- Holds one suction cup out from the main rail of a glass lifter's cup frame.
- Datum: outer face of the rail, a 60 × 60 mm steel tube. The arm stands square on it.
- The cup's middle is 220 mm out. It hangs on two 16 mm stems, at 175 and 265 mm, which slide through the arm and must not cock.
- The pane's face is 115 mm in front of the arm's axis.
- Load: 2 kN at the cup, in any direction, when half the cups have lost vacuum.
- Rain, and knocks against stillages.
- 800 a year.

The sliding stems choose the section: guided in two walls 60 mm apart, they stay square far better than in a single plate. So the arm is a 60 × 60 × 3.6 mm S355 tube, which also matches the rail it is welded to, face to face. It is sawn to 300 mm, 35 mm past the outer stem, and drilled in a jig so that both walls line up.

The stem holes are 16.25 mm, a quarter millimetre over the stem. A 10 mm cross hole passes through the side walls at each stem.

Rain gets in at the stems and cross holes. Half the arms point up, and the rail closes their foot: without a drain, water would stand nearly 170 mm deep over the weld, where it would rust the tube and could split it in frost. So one more 10 mm cross hole passes through both side walls, 15 mm from the rail's face and clear of the weld; bending there is about 35 MPa, which is harmless. The last 10 mm of water stays below the hole until it dries: too shallow to split the tube, though it may leave some rust.

Strength is no worry. At the weld, 2,000 N × 220 mm over 13,500 mm³ is about 33 MPa in bending, with about 10 MPa of twist. The reserve is there for knocks, which bend lighter tube.

CAD program (build123d, mm):

```python
"""Cup arm."""

from math import asin, atan2, cos, degrees, dist, radians, sin
from build123d import *

BAR = 60
BAR_WALL = 3.6
BAR_R = 7
RAIL_Z = 170
BAR_L = 1000
SIDE_HOLE = 10
CUP_Z = 420
CUP_STEMS = 45
STEM_D = 16
SIDES = (-1, 1)
AFT = (1, 0, 0)
RIGHT = (0, 1, 0)


def polar(r, angle, centre=(0, 0)):
    return centre[0] + r * cos(radians(angle)), centre[1] + r * sin(radians(angle))


def bearing(a, b):
    return degrees(atan2(b[1] - a[1], b[0] - a[0]))


def outline(*posts):
    """A face drawn tight, anticlockwise, round corners (x, y) and circles (x, y, r); a negative r is a hollow."""
    posts = [(*p, 0)[:3] for p in posts]
    runs = []
    for a, b in zip(posts, posts[1:] + posts[:1]):
        heading = bearing(a, b) + degrees(asin(max(-1, min(1, round((a[2] - b[2]) / dist(a[:2], b[:2]), 12)))))
        runs.append((polar(a[2], heading - 90, a), polar(b[2], heading - 90, b), heading))
    edges = []
    for post, before, (start, end, heading) in zip(posts, runs[-1:] + runs, runs):
        if post[2]:
            sweep = (heading - before[2]) % 360 if post[2] > 0 else -((before[2] - heading) % 360)
            edges.append(Edge.make_three_point_arc(before[1], polar(post[2], before[2] + sweep / 2 - 90, post), start))
        if dist(start, end) > 1e-4:
            edges.append(Edge.make_line(start, end))
    return Face(Wire(edges))


def drill(d, way, depth, *spots, sink=0):
    """Holes in the part at hand, from each spot along way; sink is the screw size of a countersink."""
    for spot in spots:
        add(Solid.make_cylinder(d / 2, depth, Plane(spot, z_dir=way)), mode=Mode.SUBTRACT)
        if sink:
            add(Solid.make_cone(1.13 * sink, d / 2, 1.13 * sink - d / 2, Plane(spot, z_dir=way)), mode=Mode.SUBTRACT)


def rounded(w, h, r):
    return outline(*[(a * (w / 2 - r), b * (h / 2 - r), r) for a, b in ((1, -1), (1, 1), (-1, 1), (-1, -1))])


def hollow_section(w, h, wall, r):
    return Face(rounded(w, h, r).outer_wire(), [rounded(w - 2 * wall, h - 2 * wall, r - wall).outer_wire()])


side = BAR
z0 = 0
z1 = (BAR_L - BAR) / 2 - RAIL_Z
bolts = ()
cups = [CUP_Z - RAIL_Z - BAR / 2]
across = (15,)  # drains an arm that points up, just clear of the weld

stems = [z + s * CUP_STEMS for z in cups for s in SIDES]
with BuildPart() as p:
    extrude(Plane.XY.offset(z0) * hollow_section(side, side, BAR_WALL, BAR_R), amount=z1 - z0)
    drill(12.5, AFT, side, *[(-side / 2, 0, z) for z in bolts])
    drill(STEM_D + 0.25, AFT, side, *[(-side / 2, 0, z) for z in stems])
    drill(SIDE_HOLE, RIGHT, side, *[(0, -side / 2, z) for z in (*stems, *across)])

result = p.part
```
